This is the pivot on the outer side of a prosthetic elbow. The forearm's ear holds it, and the upper-arm cuff turns on it. Distances run inward from the ear's face.

- Ear: 20 mm thick, Ø5.5 hole for an M5 × 35 button-head screw from outside, hexagonal socket 13.6 mm across flats and 2.4 mm deep.
- Cuff: Ø16.3 bore from 0.25 to 4.55 mm, then a Ø20.8 recess to 15.75 mm, where a skin pad closes it.
- The screw must be tight while the cuff turns freely through 123°.
- Radial load: about 375 N in a grip, up to 650 N with every finger held open.
- The cuff also twists and pries inward on whatever retains it, with 80 N in a grip and about 150 N at worst.
- The nut, an M5 lock nut 8 mm across flats and 6.2 mm high, must not touch the skin.
- 350 arms a year, one in each.

The screw must clamp the bush to the ear and not the cuff. The neck is therefore 4.8 mm long against 4.3 mm of cuff, which leaves 0.5 mm of end play. A hexagon of 13.4 mm across flats keys it into the ear.

Printed upright in PLA, the running face comes out round, but prying on the flange pulls the layers apart. So the nut goes behind the flange. A cone 8.4 mm long backs it, and the nut's seat lies 8.6 mm from the ear, 2 mm beyond the flange. Neck and flange are then solid round the screw and held in compression by it.

At 650 N the neck sees 650 / (16 × 4.3) = 9 MPa. The hexagon, 2.1 mm long after its chamfer, sees 23 MPa. The bush ends 15 mm from the ear, so the bush and a 6.2 mm nut stay at least 0.5 mm under the pad, even with the end play. The tallest nut that the standard allows, 6.8 mm, still keeps 0.1 mm.

The model, in CadQuery:

```python
"""Outer elbow bush. Carries the cords' pull and holds the cuff against their twist: its nut lies behind the flange, so that neck and flange are inside the bolt's clamp.
The ear's face is z = 0 and z points into the ear, so distances inward from that face are negative."""

import math

import cadquery as cq

BUSH_D = 16
BUSH_L = 4.8
BUSH_FLANGE = (20, 1.8)
BUSH_SPIGOT = (13.4, 2.4)
BUSH_BACK = (18.6, 8.4)  # end diameter and length of the cone that backs the outer bush's flange
NUT_FLOORS = (8.6, 0.2)
M5_CLEAR = 5.5
M5_FLATS = 8
HEX_CORNERS = 1 / math.cos(math.pi / 6)  # width over corners per width over flats
nut_floor = NUT_FLOORS[0]
flange_back = -BUSH_L - BUSH_FLANGE[1]

body = (
    cq.Workplane("XZ")
    .polyline([
        (0, 0),
        (BUSH_D / 2, 0),
        (BUSH_D / 2, -BUSH_L),
        (BUSH_FLANGE[0] / 2, -BUSH_L),
        (BUSH_FLANGE[0] / 2, flange_back),
        (BUSH_BACK[0] / 2, flange_back - BUSH_BACK[1]),
        (0, flange_back - BUSH_BACK[1]),
    ])
    .close()
    .revolve(360, (0, 0, 0), (0, 1, 0))
)
spigot = (
    cq.Workplane("XY")
    .polygon(6, BUSH_SPIGOT[0] * HEX_CORNERS)
    .extrude(BUSH_SPIGOT[1])
    .faces(">Z")
    .edges()
    .chamfer(0.3)
)
nut_pocket = (
    cq.Workplane("XY", origin=(0, 0, -nut_floor))
    .polygon(6, (M5_FLATS + 0.2) * HEX_CORNERS)
    .extrude(-2 * BUSH_L)
)

result = (
    body.union(spigot)
    .cut(nut_pocket)
    .faces(">Z")
    .workplane(origin=(0, 0, 0))
    .hole(M5_CLEAR)
)
```
